The linkage under a lift plate pushes the plate forward as well as up. This piece hangs from the plate and leans on a fixed roller, which takes that push.

Datum: x backward from the roller's axis, z down from the plate's underside.
- Roller 35 mm in diameter and 18 mm wide, at z = 20 with the lift down and z = 80 with it up.
- Push 9.6 kN with the lift down, 5.6 kN at half stroke and 2.1 kN at the top.
- A 30 mm cross shaft moves behind it: at x = 83, z = 60 with the lift down, and x = 44, z = 90 with it up.
- 22.5 mm of room between the neighbours along the roller's axis.
- The plate is 12 mm aluminium and must not creep under the push.
- 500 a year, rolling contact at every lift.

Contact pressure picks the material: 9.6 kN on a 35 mm roller over 17.8 mm is about 1,060 MPa, too much for soft steel. I cut the post from 20 mm 42CrMo4, harden the front edge and grind it as the track. It runs 85 mm down from the plate, 5 mm past the roller's last position.

Behind the track the blade tapers from 36 mm below the foot to 8 mm at the tip. That lets the cross shaft pass with about 4 mm to spare at the top of the stroke. Bending at the 36 mm section stays near 36 MPa.

The foot is 64 mm long. The largest moment at the plate, 281 N m at half stroke, puts about 5 kN into the front one of two M8 screws. A 10 mm dowel between them takes the push in shear, at 122 MPa, so the joint does not rely on friction.

The part in build123d (millimetres):

```python
"""Thrust post. Its front edge is the roller's track, and its top lies under the lift plate.
Here x points backward, y up, and z along the roller's axis. With the lift down, the roller's axis is at x = -150, y = 125, and the plate's underside at y = 145."""

from math import cos, radians, sin
from build123d import *

STROKE = 60
ROLLER = (-150, 125)
ROLLER_D = 35
TRACK_X = ROLLER[0] + ROLLER_D / 2
TRACK_Y = 26
TRACK_T = 20
TRACK_FOOT = (64, 26)
TRACK_PITCH = 40
DOWEL_GRIP = 0.02
PLATE_Z = 145
CUT = Mode.SUBTRACT


def across_y(y):
    """The sketch plane (x, z) at y; it extrudes toward -y."""
    return Plane.XZ.offset(-y)


def level(z):
    return Plane.XY.offset(z)


def polar(r, angle, centre=(0, 0)):
    return centre[0] + r * cos(radians(angle)), centre[1] + r * sin(radians(angle))


def ring_of(d, count, start=0, centre=(0, 0)):
    return [polar(d / 2, start + k * 360 / count, centre) for k in range(count)]


def outline(points):
    """A polygon through (u, v) or (u, v, corner radius)."""
    flat = [p[:2] for p in points]
    turn = sum(a[0] * b[1] - a[1] * b[0] for a, b in zip(flat, flat[1:] + flat[:1]))
    with BuildSketch() as s:
        Polygon(*(flat if turn > 0 else flat[::-1]), align=None)
        for p in points:
            if len(p) > 2 and p[2] > 0:
                fillet(s.vertices().sort_by_distance((p[0], p[1], 0))[0], p[2])
    return s.sketch


def discs(d, centres=((0, 0),)):
    with BuildSketch() as s:
        with Locations(*centres):
            Circle(d / 2)
    return s.sketch


def prism(sketch, start, end, mode=Mode.ADD, plane=level, taper=0):
    """Extrudes a sketch from one station to another along the axis of its plane."""
    way = plane(end).origin - plane(start).origin
    faces = [plane(start) * f for f in sketch.faces()]
    extrude([f if f.normal_at().dot(way) > 0 else -f for f in faces], way.length, taper=taper, mode=mode)


TRACK_DOWEL = (TRACK_X + TRACK_FOOT[0] / 2, TRACK_Y)
TRACK_SCREWS = ring_of(TRACK_PITCH, 2, 0, TRACK_DOWEL)


def bores(d, centres=((0, 0),), start=-1, end=200, plane=level):
    prism(discs(d, centres), start, end, CUT, plane)


stock = 0

front, rear, top, tip = TRACK_X - stock, TRACK_X + TRACK_FOOT[0], PLATE_Z + stock, ROLLER[1] - STROKE - 5
with BuildPart() as p:
    prism(outline([(front, top), (front, tip, 2), (TRACK_X + 8, tip, 2), (TRACK_X + 36, PLATE_Z - TRACK_FOOT[1], 12), (rear, PLATE_Z - TRACK_FOOT[1], 3), (rear, top)]), 0, TRACK_T)
    if not stock:
        for (x, _), d, depth in [(TRACK_DOWEL, 10 - DOWEL_GRIP, 14.3), *((at, *step) for at in TRACK_SCREWS for step in ((8, 16), (6.8, 19)))]:
            bores(d, [(x, TRACK_T / 2)], top, top - depth, across_y)
        prism(discs(9.7, [(TRACK_DOWEL[0], TRACK_T / 2)]), top - 14.3, top - 17.1, CUT, across_y, taper=59)

result = p.part
```
